- Foot of a robot arm: carries the first joint and the cable socket, and houses a wire loop.
- Datum: centre of the underside, x toward the socket.
- Stand: 200 mm square plate, four M8 on a 148 mm circle at 45°, 6 mm dowels at x = 10, y = ±73.32.
- Joint seat: 42 mm up. Spigot Ø108.9, 6 mm deep. Keyholes for M4 screws on Ø98 at 36, 54, 72, 108, 126, 144° and opposite, 7.2 mm engaged. A 1 mm O-ring of mean Ø87 presses on the seat. An M3 locating screw enters radially at 180°, 3.2 mm above the seat.
- Socket: 26 mm square flange, M2.5 holes 19.8 mm apart each way, body Ø19.8 reaching 12 mm in. Its shell bonds the base to the cable's screen.
- Wire loop: 5 mm bundle, 55 mm wide.
- Load: 240 N m, twisting or tilting, in an emergency stop.
- Dust and splashes. 1,500 a year.

The 240 N m tilt puts up to 1.62 kN on an M8 screw, when it tips the base across a diagonal (240 / 0.148), so strength is easy and the interfaces set the shape. At 1,500 a year I turn it from 6061, mill the socket side and anodise it, without paying for a casting tool. The socket's block stands in the turning tool's way, so the neck below 38 mm and the flange's top are milled too. The socket's four M2.5 threads are plugged during anodising, so that its screws bond the base to the cable's screen.

The flange is 172 mm across and 20 mm thick, which leaves room for M8 heads between its edge and the Ø114 neck. A 2.5 mm lip, 6 mm high, centres the joint's spigot.

The wire room is Ø84. That leaves 1 mm of seat inside the O-ring's cord, and solid metal round the M4 threads. Its floor is 6 mm thick and closed, so water on the stand can't get in.

A block 34 mm wide and 38 mm high gives the socket a flat face 84 mm from the axis. A 20 mm bore runs from there into the room.

CAD program (FreeCAD, mm):

```python
"""Base."""

from math import cos, radians, sin, sqrt, tan

import FreeCAD as App
import Part
from FreeCAD import Vector

SHOULDER_HEIGHT = 121.5
SHOULDER_STEP = 140.5


class LARGE:
    """Sizes of the large module, with the sizes that follow from them."""
    r = 58  # barrel
    step = SHOULDER_STEP  # between the centres of two coupled modules
    seat = 61  # centre to the side port's seat
    pilot_r = 54.5  # coupling: the lip's bore
    bolt_r = 49
    bolt_angles = (36, 54, 72, 108, 126, 144)
    bolt_length = 14
    screw = 4  # thread of the coupling, reducer and carrier screws
    port_r = r - 1
    bolt_angles = [*bolt_angles, *(a + 180 for a in bolt_angles)]
    face = seat - step


LIP_H = 6  # a port's lip centres the flange
PLATE_T = 6.8
LOCATOR_Z, LOCATOR_HOLE = 3.2, 3.2  # radial M3 screw, through the lip into the flange
LEAD_IN = 0.4
BASE_D, BASE_FLANGE_T, BASE_PCD, BASE_HOLE, BASE_DOWELS = 172, 20, 148, 8.5, (10, 146.64 / 2)
BASE_BLEND, BASE_BEVEL, BASE_BEVEL_END = 2.3, 1.5, 16  # at the neck's root; on the flange's edge, up to this angle from the socket
BASE_BEVEL_PATH = (BASE_D / 2 + 1, BASE_FLANGE_T - BASE_BEVEL - 1)  # of the cutter's point: radius, height
BASE_ROOM_R, BASE_FLOOR = 42, 6
BLOCK_W = 34
BLOCK_H = 38
SOCKET_Z, SOCKET_BORE, SOCKET_FACE, SOCKET_HOLES = 21, 20, 84, 19.8  # M23 flange socket
PITCH = {2: 0.4, 2.5: 0.45, 3: 0.5, 4: 0.7, 5: 0.8, 6: 1}
BASE_H = SHOULDER_HEIGHT + LARGE.face  # 42, to the coupling's seat
ORIGIN, X_AXIS, Y_AXIS, Z_AXIS = Vector(0, 0, 0), Vector(1, 0, 0), Vector(0, 1, 0), Vector(0, 0, 1)


def polar(r, angle):
    return r * cos(radians(angle)), r * sin(radians(angle))


def around(r, angles, z=0):
    return [Vector(*polar(r, a), z) for a in angles]


def half_section(corners):
    points = [Vector(r, 0, z) for r, z in corners]
    return Part.Face(Part.makePolygon([*points, points[0]]))


def turned(corners):
    return half_section(corners).revolve(ORIGIN, Z_AXIS, 360)


def tap_depths(m, engaged):
    """Depth of thread and of core hole for a screw that goes in so far."""
    return engaged + 1.5 * PITCH[m], engaged + 3.1 * PITCH[m]


def tapped_hole(m, engaged):
    """A blind thread below z = 0, with its core hole and drill point."""
    (thread, drilled), core = tap_depths(m, engaged), (m - PITCH[m]) / 2
    return turned([(0, 0), (m / 2, 0), (m / 2, -thread), (core, -thread), (core, -drilled), (0, -drilled - core * tan(radians(20)))])


def port_cut(j):
    """What is machined out of a port: seat on z = 0, lip, screw ring and the locating screw's hole at -x."""
    cut = turned([(0, 0), (j.pilot_r, 0), (j.pilot_r, LIP_H - LEAD_IN), (j.pilot_r + LEAD_IN, LIP_H),
                  (j.r, LIP_H), (j.r, LIP_H + 2), (0, LIP_H + 2)])
    thread = tapped_hole(j.screw, j.bolt_length - PLATE_T)
    holes = [thread.translated(p) for p in around(j.bolt_r, j.bolt_angles)]
    locator = Part.makeCylinder(LOCATOR_HOLE / 2, 4, Vector(-j.pilot_r - 3, 0, LOCATOR_Z), X_AXIS)
    return cut.multiFuse([*holes, locator])


def base_block_face():
    """Outline of the socket's block, from the round neck to past the flange's edge."""
    r, end, side, blend = LARGE.port_r, BASE_D / 2 + 10, BLOCK_W / 2, 10
    # Centre of the blend between the round neck and the block's side
    y = side + blend
    x = sqrt((r + blend) ** 2 - y ** 2)
    centre = Vector(x, y, 0)
    on_neck = centre * (r / (r + blend))
    on_side = Vector(x, side, 0)
    middle = centre + ((on_neck + on_side) * 0.5 - centre).normalize() * blend

    def mirrored(p):
        return Vector(p.x, -p.y, 0)

    corner = Vector(end, side, 0)
    outline = [
        Part.Arc(on_neck, Vector(r, 0, 0), mirrored(on_neck)),
        Part.Arc(mirrored(on_neck), mirrored(middle), mirrored(on_side)),
        Part.LineSegment(mirrored(on_side), mirrored(corner)),
        Part.LineSegment(mirrored(corner), corner),
        Part.LineSegment(corner, on_side),
        Part.Arc(on_side, middle, on_neck),
    ]
    return Part.Face(Part.Wire([c.toShape() for c in outline]))


def base_bevel():
    """What the chamfer mill takes off the flange's edge; it runs out on both sides of the socket's block."""
    r, z = BASE_BEVEL_PATH
    section = half_section([(r, z), (r + 3, z + 3), (r - 3, z + 3)]).rotated(ORIGIN, Z_AXIS, BASE_BEVEL_END)
    cut = section.revolve(ORIGIN, Z_AXIS, 360 - 2 * BASE_BEVEL_END)
    ends = [Part.makeCone(0, 3, 3, p) for p in around(r, (-BASE_BEVEL_END, BASE_BEVEL_END), z)]
    return cut.multiFuse(ends)


j = LARGE
top = BASE_H + LIP_H

# Neck and block both start inside the flange
neck = Part.makeCylinder(j.port_r, top - BASE_FLOOR, Vector(0, 0, BASE_FLOOR))
block_z = BASE_FLANGE_T / 2
block = base_block_face().translated(Vector(0, 0, block_z)).extrude(Vector(0, 0, BLOCK_H - block_z))
part = Part.makeCylinder(BASE_D, BASE_FLANGE_T).fuse(neck.fuse(block))
root = [e for e in part.Edges
        if abs(e.CenterOfMass.z - BASE_FLANGE_T) < 1e-3 and e.BoundBox.XMax < BASE_D - 1]
part = part.makeFillet(BASE_BLEND, root)
part = part.common(turned([(0, 0), (BASE_D / 2 - 0.5, 0), (BASE_D / 2, 0.5), (BASE_D / 2, top + 1), (0, top + 1)]))
part = part.cut(base_bevel())
part = part.cut(Part.makeBox(BASE_D, 2 * BASE_D, BASE_D, Vector(SOCKET_FACE, -BASE_D, -1)))

part = part.cut(port_cut(j).translated(Vector(0, 0, BASE_H)))
part = part.cut(Part.makeCylinder(BASE_ROOM_R, BASE_H - BASE_FLOOR, Vector(0, 0, BASE_FLOOR)))

for p in around(BASE_PCD / 2, (45, 135, 225, 315), -1):
    part = part.cut(Part.makeCylinder(BASE_HOLE / 2, BASE_FLANGE_T + 2, p))
for side in (-1, 1):
    part = part.cut(Part.makeCylinder(3, BASE_FLANGE_T + 2, Vector(BASE_DOWELS[0], side * BASE_DOWELS[1], -1)))

part = part.cut(Part.makeCylinder(SOCKET_BORE / 2, SOCKET_FACE - BASE_ROOM_R + 5, Vector(SOCKET_FACE, 0, SOCKET_Z), Vector(-1, 0, 0)))
socket_thread = tapped_hole(2.5, 5).rotated(ORIGIN, Y_AXIS, 90)
for y in (-SOCKET_HOLES / 2, SOCKET_HOLES / 2):
    for z in (-SOCKET_HOLES / 2, SOCKET_HOLES / 2):
        part = part.cut(socket_thread.translated(Vector(SOCKET_FACE, y, SOCKET_Z + z)))

result = part
Part.show(result)
```
